Inside an electronic pipette's handle, this part carries motor, boards and cell, and joins handle to head; it stays dry, and 6,000 are needed a year. Above its lower end, an M18 × 1 nut pulls the first 5 mm with up to 60 N, the housing's floor fills 5 to 6.6 mm, with a 3.2 mm keyway on top 10 mm behind the axis, the head's 14 mm pilot turns inside the first 7.5 mm, and a slider's 3 mm wide wing sweeps from 15 to 32.5 mm, where both stops take 15 N. A 15 mm motor with a 6 mm boss and screws at ±5 mm sits at 34.5 mm, a 20 × 48.5 mm board lies 6.3 mm before the axis from 47.7 mm up, a 16 × 30 mm cell behind it, and a 1 mm cross board at 97.6 mm, while a 7 mm wide push strip slides past in front, its toe coming down to 8.5 mm.

Head, slider and motor must share one axis, so spigot, slider tube and motor plate are one moulding. PA6-GF30 is stiff enough for the thread and the thin rails. The mould parts front to back, and a slide forms the bore, which narrows from 14.2 to 13.5 mm.

The motor's screws go in up this bore. Their 3 mm heads reach 6.5 mm from the axis and just pass. The 1.6 mm motor plate is open to the front, so the motor's boss slides in sideways.

A slot 3.3 mm wide and 17.5 mm long in the tube's rear keys the slider's wing, and its ends are the stops: 15 N on 3 × 1.9 mm of wall is 2.6 MPa. An opening in the tube's front lets the push strip's toe travel.

Above the motor, two rails 1.6 mm thick and 8 mm high carry a 1.4 mm floor for the cell, and two screw bosses and two posts for the board. The cross board sits in 1.6 mm slots, with 0.3 mm of play on either face.

The part in CadQuery (millimetres):

```python
"""Frame. Threaded spigot, slider tube, motor plate, and two rails with the cell's floor between them.
Y runs up the axis, with the frame's lower end at y = 80; Z points to the front."""

import math
import cadquery as cq

DRAFT = 0.6
SLOPE = math.tan(math.radians(DRAFT))
STROKE, BLOW_OUT = 12.7, 2.3  # to the stops: 11 µL above home and 2 µL below it
EJECT = 6
COLLAR_TOP_Y = 94.5
PUSH_W = 7
PUSH_Z = 7.9
NUT_Y = 75
NUT_H = 10
NUT_LIP = 1.5
THREAD_D = 18
NECK_D = 14
NECK_FLANGE = 1.5
WAVE_H = 2
FLANGE_Y = NUT_Y + NUT_LIP + WAVE_H
SPIGOT_Y = FLANGE_Y + NECK_FLANGE
WALL = 1.6
BODY_Y = NUT_Y + NUT_H
FLOOR_Y = BODY_Y + WALL
TUBE_Y = COLLAR_TOP_Y - EJECT
KEY_W, KEY_H = 3, 3.4  # keeps the frame from turning with the nut
SLIDER_Y = 92.8
SLIDER_H = 7
WING_W = 3
WING_H = 2.5
MOTOR_Y, MOTOR_D, MOTOR_L, MOTOR_PILOT, MOTOR_SCREW_X, MOTOR_PLATE = 114.5, 15, 12, 6, 5, 1.6
RAIL_X, RAIL_T, WEB_Z, WEB_T = 9, 1.6, -2.4, 1.4
CELL_Y = 139.5
CELL_L = 30
PCB_T = 1
MAIN_Z = 7.3
MAIN_SCREWS = [(7.5, 130.4), (-7.5, 173.6)]
TOP_BOARD_Y = 177.6
TOP_BOARD_W = 20
ENCODER_Y = TOP_BOARD_Y + PCB_T
FRAME_TOP_Y = ENCODER_Y + 1.6


def turned(workplane, *points):
    """A solid of revolution about the workplane's Y, from (radius, height) points."""
    return workplane.polyline(points).close().revolve(360, (0, 0), (0, 1))


def post(workplane, d, z0, z1):
    """A round post or core pin, d across at z0, that narrows by the draft toward z1."""
    return turned(workplane, (0, z0), (d / 2, z0), (d / 2 - abs(z1 - z0) * SLOPE, z1), (0, z1))


def slab(x, y, z):
    """A block between pairs of coordinates."""
    return cq.Workplane("XY", origin=(x[0], y[0], z[0])).box(x[1] - x[0], y[1] - y[0], z[1] - z[0], centered=False)


def rib(x, y, z0, z1, draft=DRAFT):
    """A block that narrows by the draft from z0 toward z1."""
    return (
        cq.Workplane("XY", origin=(sum(x) / 2, sum(y) / 2, z0))
        .rect(abs(x[1] - x[0]), abs(y[1] - y[0]))
        .extrude(z1 - z0, taper=draft)
    )


def frame_bore():
    """Through the spigot up to the motor plate, with the holes of the motor's screws."""
    plate = MOTOR_Y - MOTOR_PLATE
    screws = (
        cq.Workplane("XZ", origin=(0, plate, 0))
        .pushPoints([(-MOTOR_SCREW_X, 0), (MOTOR_SCREW_X, 0)])
        .circle(0.9)
        .extrude(-MOTOR_PLATE)
    )
    return post(cq.Workplane("XY"), NECK_D + 0.2, SPIGOT_Y, plate).union(screws)


r, plate, top, middle = THREAD_D / 2, MOTOR_Y - MOTOR_PLATE, FRAME_TOP_Y, WEB_Z - WEB_T / 2
step, wing, cheek = MOTOR_Y + MOTOR_L, SLIDER_Y + SLIDER_H, MOTOR_D / 2 + 0.2
rails = [
    (cheek, cheek + RAIL_T, plate + 0.2, step),
    (cheek, RAIL_X + RAIL_T, step - 1.6, step),
    (RAIL_X, RAIL_X + RAIL_T, step - 1.6, top),
    (RAIL_X, RAIL_X + 2.4, top - 6, top),
]

part = turned(
    cq.Workplane("XY"),
    (0, SPIGOT_Y),
    (r, SPIGOT_Y),
    (r, FLOOR_Y),
    (r + 0.8, FLOOR_Y),
    (r + 0.8, TUBE_Y),
    (r - 0.2, TUBE_Y),
    (r - 0.2, plate),
    (r + 1.3, plate),
    (r + 1.3, MOTOR_Y),
    (0, MOTOR_Y),
)
for x0, x1, y0, y1 in rails:
    for s in (-1, 1):
        for z in (middle - 2, middle + 6):
            part = part.union(rib((s * x0, s * x1), (y0, y1), middle, z))
part = part.union(slab((-RAIL_X - 0.5, RAIL_X + 0.5), (CELL_Y, CELL_Y + CELL_L), (WEB_Z - WEB_T, WEB_Z)))

for x, y in MAIN_SCREWS:  # a boss, and a rib that ties it to the rail
    axis = cq.Workplane("XZ", origin=(x, y, 0))
    part = (
        part.union(post(axis, 4, middle, MAIN_Z - PCB_T))
        .union(rib((x, math.copysign(RAIL_X + 0.4, x)), (y - 1.5, y + 1.5), middle, 2.5))
        .cut(post(cq.Workplane("XZ", origin=(x, y, 0)), 1.4, MAIN_Z, 1.8))
    )
for s, y in ((-1, 140), (1, 164)):
    part = part.union(rib((s * (RAIL_X + 0.15), s * (RAIL_X + 1.35)), (y - 2, y + 2), 2, MAIN_Z - PCB_T))
part = part.union(rib((-KEY_W / 2, KEY_W / 2), (FLOOR_Y, FLOOR_Y + KEY_H), -8, -11))

part = part.cut(frame_bore())
part = part.cut(rib((-PUSH_W / 2 - 0.3, PUSH_W / 2 + 0.3), (TUBE_Y - 0.6, plate), 12, 4))  # guides the push bar's toe
part = part.cut(slab((-PUSH_W / 2 - 0.2, PUSH_W / 2 + 0.2), (plate - 1, MOTOR_Y + 1), (PUSH_Z - 0.15, 12)))
part = part.cut(rib((-MOTOR_PILOT / 2 - 0.15, MOTOR_PILOT / 2 + 0.15), (plate - 1, MOTOR_Y + 1), 12, 0))
part = part.cut(cq.Workplane("XZ", origin=(0, plate, 0)).circle(MOTOR_PILOT / 2 + 0.02).extrude(-MOTOR_PLATE))
part = part.cut(slab((-WING_W / 2 - 0.15, WING_W / 2 + 0.15), (wing - WING_H - BLOW_OUT, wing + STROKE), (-12, -4)))  # keys and stops the slider
part = part.cut(slab((-TOP_BOARD_W / 2 - 0.1, TOP_BOARD_W / 2 + 0.1), (TOP_BOARD_Y - 0.3, ENCODER_Y + 0.3), (-8, 8)))  # loose: the cover places the top board

result = part
```
